A small DC motor drives a vacuum robot's main brush at about 8,000 rpm, and needs the first gear on its plain 2.3 mm shaft. The shaft ends 7.3 mm from the motor's face, and the motor's nose takes up the first 1.6. The partner is a moulded nylon wheel of 45 teeth, module 0.7 and 20° pressure angle, cut with a profile shift of −0.3. It lies 19.95 mm away, between 2.8 and 6.6 mm from the same face. When the brush jams, the shaft passes 0.038 N·m. It runs in grease next to a warm motor; 50,000 a year.

The centre distance leaves 12 teeth: 2 × 19.95/0.7 − 45. So few teeth would be undercut at the root, since 20° teeth need 17 without a shift. A shift of (17 − 12)/17 = 0.29 cures that, so I take +0.3, which also matches the wheel's −0.3.

Free-cutting brass is turned as a bar and hobbed along it. It carries the motor's heat better than a plastic gear, and runs well on nylon.

A press fit would load the motor's bearings at assembly. The bore is 2.33 instead, and retaining compound fills the gap. In a jam the bond carries 0.038/0.00115 = 33 N over π × 2.3 × 5 = 36 mm², or 0.9 MPa, far below what such compounds hold. The length from 2.3 to 7.3 uses the shaft to its end, clears the nose, and overlaps the wheel on both sides.

The part in OpenSCAD (millimetres):

```openscad
// Brush pinion.

$fn = 96;

PLANE_1 = [2.3, 7.3];
SHIFT = 0.3;  // in modules
BACKLASH = 0.12;  // in modules
PINION_GAP = 0.03;
BRUSH_FIRST = [0.7, 12];  // module, pinion teeth
SHAFT = 2.3;  // size 385
FLANK_STEPS = 12;
eps = 0.01;

function polar(r, degrees, centre = [0, 0]) = centre + r * [cos(degrees), sin(degrees)];

// Centre of the circle through three points.
function arc_centre(a, b, c) =
    let (u = b - a, v = c - a, d = 2 * cross(u, v))
    a + [v.y * (u * u) - u.y * (v * v), u.x * (v * v) - v.x * (u * u)] / d;

// Points of the short arc from a through b to c.
function arc(a, b, c) =
    let (
        centre = arc_centre(a, b, c),
        from = atan2(a.y - centre.y, a.x - centre.x),
        to = atan2(c.y - centre.y, c.x - centre.x),
        sweep = (to - from + 540) % 360 - 180
    )
    [for (i = [0 : FLANK_STEPS]) polar(norm(a - centre), from + sweep * i / FLANK_STEPS, centre)];

function tip_r(stage) = stage[0] * (stage[1] / 2 + 1 + SHIFT);

function involute(base, r) = let (a = acos(min(base / r, 1))) tan(a) * 180 / PI - a;

// Involute teeth of 20 degrees, the first on +x; the pinion is shifted out.
module teeth(stage) {
    count = stage[1];
    pitch_r = stage[0] * count / 2;
    base = pitch_r * cos(20);
    tip = tip_r(stage);
    root = tip - 2.25 * stage[0];
    start = max(base, root + 0.1 * stage[0]);
    radii = [start, 0.55 * start + 0.45 * tip, tip];

    // Half the angle of a tooth at each radius
    half = [for (r = radii)
        (PI / 2 + 2 * SHIFT * tan(20) - BACKLASH) / count * 180 / PI
            + involute(base, pitch_r) - involute(base, r)];

    polygon([
        for (k = [0 : count - 1])
            let (
                angle = 360 * k / count,
                after = 360 * (k + 1) / count,
                rising = [for (i = [0 : 2]) polar(radii[i], angle - half[i])],
                falling = [for (i = [0 : 2]) polar(radii[i], angle + half[i])],
                foot = polar(root, angle + half[0] + 15 / count),
                next_foot = polar(root, after - half[0] - 15 / count)
            )
            each concat(
                arc(rising[0], rising[1], rising[2]),
                arc(falling[2], falling[1], falling[0]),
                [foot, next_foot]
            )
    ]);
}

translate([0, 0, PLANE_1[0]])
    difference() {
        height = PLANE_1[1] - PLANE_1[0];
        linear_extrude(height)
            teeth(BRUSH_FIRST);
        translate([0, 0, -eps])
            cylinder(d = SHAFT + PINION_GAP, h = height + 2 * eps);
    }
```
